A vacuum gripper at the end of a robot arm needs its lower housing. It holds the suction cups and spreads the vacuum to them, and every gram counts against the load.

Datum: the middle of the upper rim.
- A cover of 184 x 264 mm, corners 12 mm, lies on the rim, with M4 screws at (±84, ±124).
- Sixteen cup fittings, G1/8, screw in from below: at x = ±23 and ±69, y = ±36.5 and ±109.5. The four cups along y at each x form a row, fed alone by a valve at y = -92.
- A plate of 160 x 240 mm with a gasket closes the rows from above. It needs M3 threads at (±46, ±36), (±46, ±108), (0, -12) and (0, -108).
- Pump and plate stand 49.5 mm above the floor inside; the cover is hollow by 8.5 mm over the pump's highest part.
- Load: 12.5 kg, up to 42 N on a cup; vacuum 0.6 bar.

30 a year.

Air channels, threads and a flat sealing face all belong in the floor, so one piece milled from 6061-T6 plate saves joints that could leak. At 30 a year no casting tool is needed.

The body is 53 mm high with a 5 mm floor, so 48 mm is free inside, and 56.5 over the pump's highest part. Below the rim the sides draw in by 6 mm in a smooth cove. The inside follows in four steps, which keeps the wall between 1.8 and 3.4 mm. Wide inner corners leave metal for the cover's M4 threads.

Each row has a channel 12 mm wide. At the cups it is 1.5 mm deep, which leaves 3.5 mm for the G1/8 thread, nearly four turns. Between cups it goes down to 3.5 mm. The 1.5 mm left there sees 0.06 x 12² / (2 x 1.5²) = 2 MPa from the vacuum.

Pockets of the same depth lighten the floor between the rows. The lands that remain carry the gasket and the ten M3 threads.

The model, in build123d:

```python
"""Gripper body."""

import math
from collections import namedtuple
from build123d import *

GRIPPER_W = 184
GRIPPER_L = 264
GRIPPER_R = 12
GRIPPER_H = 53
GRIPPER_WAIST, GRIPPER_TAPER, GRIPPER_FLOOR = 6, (4, 34), 5  # it draws in by the waist in two arcs, from and to below its rim
GRIPPER_ROOM, GRIPPER_STEPS, GRIPPER_SCREWS = (168, 248, 21), ((5, 13), (3.5, 18), (2, 22), (1, 25)), (84, 124)  # the room follows the taper in steps: so much wider, so deep
CUP_PITCH = (46, 73)
CHANNEL = (12, 1.5)
WELL_L = 57  # between its cups a channel is as deep as the pockets
RELIEF = (27, 60, 3.5)
FLOOR_RELIEFS = ((-6, 118), (-102, -18))
CUP_THREAD = GRIPPER_FLOOR - CHANNEL[1]
G_1_8 = (9.73, 0.907)  # ISO 228 G1/8
METRIC = {3: (0.5, 3.4, 5.5, 2.5), 4: (0.7, 4.5, 7, 3), 5: (0.8, 5.5, 8.5, 4), 6: (1, 6.6, 10, 5), 8: (1.25, 9, 13, 6), 10: (1.5, 11, 16, 8)}
EDGE_BREAK = 0.3  # on the cut edges that a hand meets
UP, DOWN = (0, 0, 1), (0, 0, -1)
HANGING = (Align.CENTER, Align.CENTER, Align.MAX)


def polar(r, angle, *rest):
    return (r * math.cos(math.radians(angle)), r * math.sin(math.radians(angle)), *rest)


def corners(x, y, *rest):
    return [(a * x, b * y, *rest) for a in (-1, 1) for b in (-1, 1)]


def chamfered(points):
    """A closed outline in which (r, z, c) is a corner chamfered by c."""
    out = []
    for k, (r, z, *c) in enumerate(points):
        for other in (points[k - 1], points[(k + 1) % len(points)]) if c else ():
            share = c[0] / math.dist((r, z), other[:2])
            out.append((r + (other[0] - r) * share, z + (other[1] - z) * share))
        out += [] if c else [(r, z)]
    return out


def rounded(points):
    """A face in which (x, y, r) is a corner of radius r."""
    face = Face(Wire.make_polygon([p[:2] for p in points]))
    for x, y, r in (p for p in points if len(p) == 3):
        face = face.fillet_2d(r, [face.vertices().sort_by_distance((x, y, 0))[0]])
    return face if face.normal_at().Z > 0 else -face


def oblong(x0, x1, y0, y1, r=0):
    return rounded([(x, y, r) if r else (x, y) for x, y in ((x0, y0), (x1, y0), (x1, y1), (x0, y1))])


def section(points):
    """The half section of a round piece, to be revolved about z."""
    return Face(Wire.make_polygon([(r, 0, z) for r, z in chamfered(points)]))


def facing(at, way):
    """The place of a screw or a drill that goes in at a point, along a way."""
    return Plane(at, z_dir=-Vector(way)).location


Bore = namedtuple("Bore", "at way d depth thread sink seat reamed through", defaults=(None, 0, None, False, True))


def tapped(points, way, size, length, through=False, pitch=None):
    pitch = pitch or METRIC[size][0]
    return [Bore(p, way, round((size - pitch) * 10 + 0.01) / 10, length + (0 if through else 2.5 * pitch), (size, pitch, length), through=through) for p in points]


def bore_section(hole):
    r, over = hole.d / 2, 0.6
    wall = [(r, over), (r, -hole.depth - over * hole.through)]
    if hole.thread:
        major, length = hole.thread[0] / 2, hole.thread[2]
        wall = [(major, over), (major, -length - over)] if hole.through else [(major, over), (major, -length), (r, -length), wall[1]]
    elif hole.sink:
        wall[:1] = [(hole.sink / 2 + over, over), (r, r - hole.sink / 2)]
    elif hole.seat:
        wall[:1] = [(hole.seat[0] / 2, over), (hole.seat[0] / 2, -hole.seat[1]), (r, -hole.seat[1])]
    return section([(0, over), *wall, (0, wall[-1][1] - (0 if hole.through else 0.6 * r))])


def drill(holes):
    """Cuts the holes from the piece that is being built."""
    add([Solid.revolve(bore_section(h), 360, Axis.Z).moved(facing(h.at, h.way)) for h in holes], mode=Mode.SUBTRACT)


def rims(face):
    """The edges of a face's outline and of its windows, without those of round holes."""
    return [edge for wire in face.wires() if len(wire.edges()) > 1 for edge in wire.edges()]


def gripper_room_outline(inset=0):
    with BuildSketch() as outline:
        RectangleRounded(GRIPPER_ROOM[0] - 2 * inset, GRIPPER_ROOM[1] - 2 * inset, GRIPPER_ROOM[2] - inset)
    return outline.sketch


CUP_ROWS = [(k - 1.5) * CUP_PITCH[0] for k in range(4)]
CUPS = [(x, (k - 1.5) * CUP_PITCH[1]) for x in CUP_ROWS for k in range(4)]
MANIFOLD_SCREWS = [(x * CUP_PITCH[0], y) for x in (-1, 1) for y in (-108, -36, 36, 108)] + [(0, -12), (0, -108)]


def channel_outline():
    with BuildSketch() as outline:
        with Locations(*[(x, 0) for x in CUP_ROWS]):
            SlotCenterToCenter(3 * CUP_PITCH[1], CHANNEL[0], rotation=90)
    return outline.sketch


def well_outline():
    with BuildSketch() as outline:
        with GridLocations(*CUP_PITCH, 4, 3):
            SlotOverall(WELL_L, CHANNEL[0], rotation=90)
    return outline.sketch


def relief_outline(middle=FLOOR_RELIEFS):
    with BuildSketch() as outline:
        with GridLocations(2 * CUP_PITCH[0], 72, 2, 3):
            RectangleRounded(*RELIEF[:2], 6)
        for span in middle:
            add(oblong(-RELIEF[0] / 2, RELIEF[0] / 2, *span, 6))
    return outline.sketch


def gripper_body_holes():
    cups = tapped([(x, y, -GRIPPER_H) for x, y in CUPS], UP, G_1_8[0], CUP_THREAD, True, G_1_8[1])
    floor = tapped([(x, y, -GRIPPER_H) for x, y in MANIFOLD_SCREWS], UP, 3, GRIPPER_FLOOR, True)
    return cups + floor + tapped(corners(*GRIPPER_SCREWS, 0), DOWN, 4, 8)


def gripper_flank():
    """The section from a corner's axis out to the wall."""
    (rim, waist), r = GRIPPER_TAPER, GRIPPER_R - GRIPPER_WAIST
    turn = (GRIPPER_R - GRIPPER_WAIST / 2, -(rim + waist) / 2)
    with BuildSketch(Plane.XZ) as flank:
        with BuildLine():
            Polyline((r, -waist), (r, -GRIPPER_H), (0, -GRIPPER_H), (0, 0), (GRIPPER_R, 0), (GRIPPER_R, -rim))
            TangentArc((GRIPPER_R, -rim), turn, tangent=(0, -1))
            TangentArc((r, -waist), turn, tangent=(0, 1))
        make_face()
    return flank.sketch.face()


x, y, flank = GRIPPER_W / 2 - GRIPPER_R, GRIPPER_L / 2 - GRIPPER_R, gripper_flank()
with BuildPart() as body:
    Box(2 * x, 2 * y, GRIPPER_H, align=HANGING)
    for k, (out, half) in enumerate([(x, y), (y, x)] * 2):
        corner = Rot(0, 0, 90 * k) * Pos(out, half)
        extrude(corner * flank, 2 * half, dir=polar(1, 90 * k - 90, 0))
        revolve(corner * flank, Axis(corner.position, UP), 90)
    chamfer([edge for face in body.faces().filter_by(Plane.XY) for edge in rims(face)], EDGE_BREAK)
    extrude(gripper_room_outline(), GRIPPER_FLOOR - GRIPPER_H, mode=Mode.SUBTRACT)
    for wider, depth in GRIPPER_STEPS:
        extrude(gripper_room_outline(-wider), -depth, mode=Mode.SUBTRACT)
    extrude(Pos(0, 0, GRIPPER_FLOOR - GRIPPER_H) * channel_outline(), -CHANNEL[1], mode=Mode.SUBTRACT)  # one channel to each row of cups
    extrude(Pos(0, 0, GRIPPER_FLOOR - GRIPPER_H) * relief_outline(), -RELIEF[2], mode=Mode.SUBTRACT)
    extrude(Pos(0, 0, GRIPPER_FLOOR - GRIPPER_H) * well_outline(), -RELIEF[2], mode=Mode.SUBTRACT)
    drill(gripper_body_holes())

result = body.part
```
